An outdoor inverter's heat sink is screwed to the back of its cast housing, and the joint between them must keep rain out. Positions are from the centre of the sink's face, which is 270 wide and 400 high.

Ten round stops on the casting hold the faces 1 apart. They are 10 across, with a 0.6 fillet at the root. Six stand at x 0 and ±105, 64 below and 160 above the centre; four at x ±105, 177 below and 48 above. A screw passes through each.

Two openings into the housing, up to 256 x 58, lie 22 below and 118 above the centre. A hole of 38 in the casting, 21 above the centre, runs into the lower opening and must be kept dry as well. The sink may reach 85 °C. We need 20,000 a year, one per inverter.

The stops set the gap, so I choose a sheet that they squeeze by the right amount: closed-cell silicone foam 1.5 thick, pressed to 1, which is a third. Silicone stands the sink's 85 °C.

The gasket covers the whole face instead of running as a narrow ring. So one land surrounds the openings, the 38 hole and the screws alike, and the sheet is easy to lay in place. Beside the openings the land is 7 wide, which is its narrowest part along the outer edge.

Holes of 11.2 clear the fillets round the stops; foam caught there would hold the faces apart. Between these holes and the openings at least 7 of foam remains, so each screw is sealed off by itself. A steel-rule die cuts outline, holes and windows in one stroke.

CAD program (CadQuery, mm):

```python
"""Sink gasket."""

import cadquery as cq


def spaced(count, pitch):
    return [(k - (count - 1) / 2) * pitch for k in range(count)]


def shifted(points, u, v):
    return [(a + u, b + v) for a, b in points]


ROOT_R = 0.6
UNSQUEEZED = {1: 1.5, 1.5: 2.5, 2: 3, 2.5: 4, 4: 6, 9: 12}  # a gasket's sheet of foam, by the gap that its stops leave
SINK_GASKET_T = 1
SINK_STOP_D = 10
SINK_W = 270
SINK_L = 400
SINK_Z = 222
SINK_SCREWS = [(x, z) for x in spaced(3, 105) for z in (158, 382)] + [(x, z) for x in spaced(2, 210) for z in (45, 270)]
SWITCH_ROWS = (200, 340)
SWITCH_WINDOW = (256, 58, 4)


def plates(w, h, r, t, at=((0, 0),)):
    return cq.Workplane("XY").pushPoints(at).rect(w, h).extrude(t).edges("|Z").fillet(r)


def flat_piece(size, t, holes=(), windows=()):
    """A flat piece on z = 0. holes: (diameter, places); windows: (width, height and radius, places)."""
    piece = plates(*size, t)
    for window, at in windows:
        piece = piece.cut(plates(*window, t, at=at))
    for d, at in holes:
        piece = piece.faces(">Z").workplane(origin=(0, 0, 0)).pushPoints(at).hole(d)
    return piece


holes = [(SINK_STOP_D + 2 * ROOT_R, shifted(SINK_SCREWS, 0, -SINK_Z))]

result = flat_piece((SINK_W, SINK_L, 3), UNSQUEEZED[SINK_GASKET_T], holes, [(SWITCH_WINDOW, [(0, z - SINK_Z) for z in SWITCH_ROWS])])
```
